This small rocker follows a cam and presses a microswitch. (y,z) run rearward and up from its pivot; x runs along the pivot.

- Pivot: fixed steel sleeve, 3.46 mm.
- Neighbours leave x=−0.1 to 4.75 free at the pivot.
- Cam axis at (−1.8,−20), radius 9.3 rising to 10.4; it turns both ways and must never drag the pawl in. Only one ramp of its lobe reaches the finger: it moves forward to lift it and rearward to let it down. The cam stops 14 degrees short of the other.
- A disc on that axis, radius 16, turns 0.75 mm outside x=0.
- Switch lever under (12.5,−4.75), x=1.8, pressed downward. The switching point must be adjustable and keep its setting; M2 screws with a locking patch are in stock.
- Return spring: 0.4 mm wire coiled round the pivot, 4.6 across, one leg pushing up near (8,−4.5).
- Runs greased, 200 a year.

Phosphor bronze runs well on both the steel sleeve and the steel cam, so the pawl needs no bush. It is milled from the solid.

The finger is 11 mm long with a 0.8 mm tip radius. It stands 36 degrees off the line of the cam's push, so friction would need a coefficient of over 0.7 to pull it through; greased bronze on steel has about 0.1. The ramp lifts it only while moving forward, away from the pivot. The lobe's other ramp, 44 degrees steep, would jam the finger if it came rearward, so the cam must go on stopping short of it. The 1.1 mm lobe turns the pawl 8.4 degrees, which moves the switch end 12.5 × 0.147 = 1.8 mm.

That end is a boss with an M2 thread straight down through it. The patched screw in it sets the switching point and stays put.

The body is 2.5 mm thick. Beyond it the hub continues as an open shroud to 4.65 mm, bored 5.1 mm for the spring, and a 1.5 mm eye takes the spring's leg.

The finger uses the full width except for a 1.2 mm relief on the disc's side, which widens that gap to 1.95 mm. The hub has a shallow slit in front.

CAD program (CadQuery, mm):

```python
"""Home pawl, drawn about its pivot: X, Y and Z here are the brief's y, z and x."""

import math
import cadquery as cq


def polar(radius, angle, centre=(0, 0)):
    return centre[0] + radius * math.cos(math.radians(angle)), centre[1] + radius * math.sin(math.radians(angle))


def direction(a, b):
    return math.degrees(math.atan2(b[1] - a[1], b[0] - a[0]))


def meeting(a, to_a, b, to_b):
    """The point at these distances from a and b, to the left of the way from a to b."""
    span = math.dist(a, b)
    return polar(to_a, direction(a, b) + math.degrees(math.acos((to_a**2 + span**2 - to_b**2) / (2 * to_a * span))), a)


CAM_AXIS = (30, 46)
PAWL_AXIS = (31.8, 66)
SMALL_CORNER = 1.6
M2 = 2
CAM_BASE_R = 9.3
PAWL_HUB_R, PAWL_BORE, PAWL_T, PAWL_L = 3.4, 3.5, 2.5, 4.65
PAWL_TIP_R, PAWL_REACH = 0.8, 11  # the finger trails 36 degrees off dead centre, so that the cam cannot drag it in
PAWL_TIP = meeting((CAM_AXIS[0] - PAWL_AXIS[0], CAM_AXIS[1] - PAWL_AXIS[1]), CAM_BASE_R + PAWL_TIP_R, (0, 0), PAWL_REACH)
PAWL_EYE = (8, -4.8)
PAWL_EYE_D = 1.5
TRIP_BOSS, TRIP_BOSS_L, TRIP_BOSS_H, TRIP_BOSS_R = (12.5, -2.7), 3.8, 2.2, 0.5  # carries the screw that sets the switch's travel
TRIP_Z = 1.8
SLIT_W, SLIT_DEPTH, SLIT_SAW_D, SLIT_ANGLE, SLIT_Z = 0.5, 0.4, 6, 165, 3.4  # in the front of the hub
SLIT_SAW = polar(PAWL_HUB_R - SLIT_DEPTH + SLIT_SAW_D / 2, SLIT_ANGLE)
FINGER_RELIEF, FINGER_RELIEF_T = (4.7, -3.5), 1.2  # beside the disc
SHROUD_R, SHROUD_GAP = 2.55, (-55, 35)  # room for the spring


def band(z, *circles):
    """The outline, at height z, of a band laid anticlockwise round circles (x, y, radius); a negative radius is a hollow."""
    runs = []
    for a, b in zip(circles, circles[1:] + circles[:1]):
        heading = direction(a, b) + math.degrees(math.asin((a[2] - b[2]) / math.dist(a[:2], b[:2])))
        runs.append((polar(a[2], heading - 90, a), polar(b[2], heading - 90, b), heading, b))
    outline = cq.Workplane("XY", origin=(0, 0, z)).moveTo(*runs[0][0])
    for (_, end, heading, circle), (onward, _, next_heading, _) in zip(runs, runs[1:] + runs[:1]):
        turn = (next_heading - heading) % 360
        if circle[2] < 0:
            turn -= 360  # hollows are followed clockwise
        middle = polar(circle[2], heading - 90 + turn / 2, circle)
        outline = outline.lineTo(*end).threePointArc(middle, onward)
    return outline.close()


def trip_boss():
    """Its corners, anticlockwise from the lower front one."""
    return [(TRIP_BOSS[0] + u * (TRIP_BOSS_L / 2 - TRIP_BOSS_R), TRIP_BOSS[1] + v * (TRIP_BOSS_H / 2 - TRIP_BOSS_R), TRIP_BOSS_R) for u, v in ((-1, -1), (1, -1), (1, 1), (-1, 1))]


def finger_relief():
    rear, top = FINGER_RELIEF
    return (
        cq.Workplane("XY", origin=(-PAWL_REACH, top - PAWL_REACH, 0))
        .box(rear + PAWL_REACH, PAWL_REACH, FINGER_RELIEF_T, centered=False)
        .edges("|Z and >X and >Y")
        .fillet(SMALL_CORNER)
    )


def pawl():
    tip, root, knee = (*PAWL_TIP, PAWL_TIP_R), (-3.6, -2.3, 1), (0, 0, PAWL_HUB_R)
    low, high = TRIP_BOSS[1] - TRIP_BOSS_H / 2, TRIP_BOSS[1] + TRIP_BOSS_H / 2
    upper = PAWL_L - PAWL_T
    plate = band(
        0, knee, root, tip, (4.7, -6.6, -SMALL_CORNER), (*PAWL_EYE, 2),
        (11.6, low - SMALL_CORNER, -SMALL_CORNER), *trip_boss()[1:3], (7.9, high + 5, -5),
    ).extrude(PAWL_T)

    # the hub goes on as a shroud round the spring
    top = cq.Workplane("XY", origin=(0, 0, PAWL_T))
    gap = top.polyline([(0, 0), *[polar(3 * PAWL_HUB_R, angle) for angle in SHROUD_GAP]]).close().extrude(upper)
    shroud = (
        top.circle(PAWL_HUB_R).extrude(upper)
        .union(band(PAWL_T, knee, root, tip).extrude(upper))
        .cut(top.circle(SHROUD_R).extrude(upper))
        .cut(gap)
    )
    body = plate.union(shroud).union(band(PAWL_T, *trip_boss()).extrude(upper))

    for place, d in (((0, 0), PAWL_BORE), (PAWL_EYE, PAWL_EYE_D)):
        body = body.cut(cq.Workplane("XY").center(*place).circle(d / 2).extrude(PAWL_T))
    screw = cq.Workplane("XZ", origin=(*TRIP_BOSS, TRIP_Z)).circle(M2 / 2).extrude(TRIP_BOSS_H / 2, both=True)
    saw = cq.Workplane("XY", origin=(*SLIT_SAW, SLIT_Z + SLIT_W)).circle(SLIT_SAW_D / 2).extrude(SLIT_W, both=True)
    return body.cut(screw).cut(saw)


result = pawl().cut(finger_relief())
```
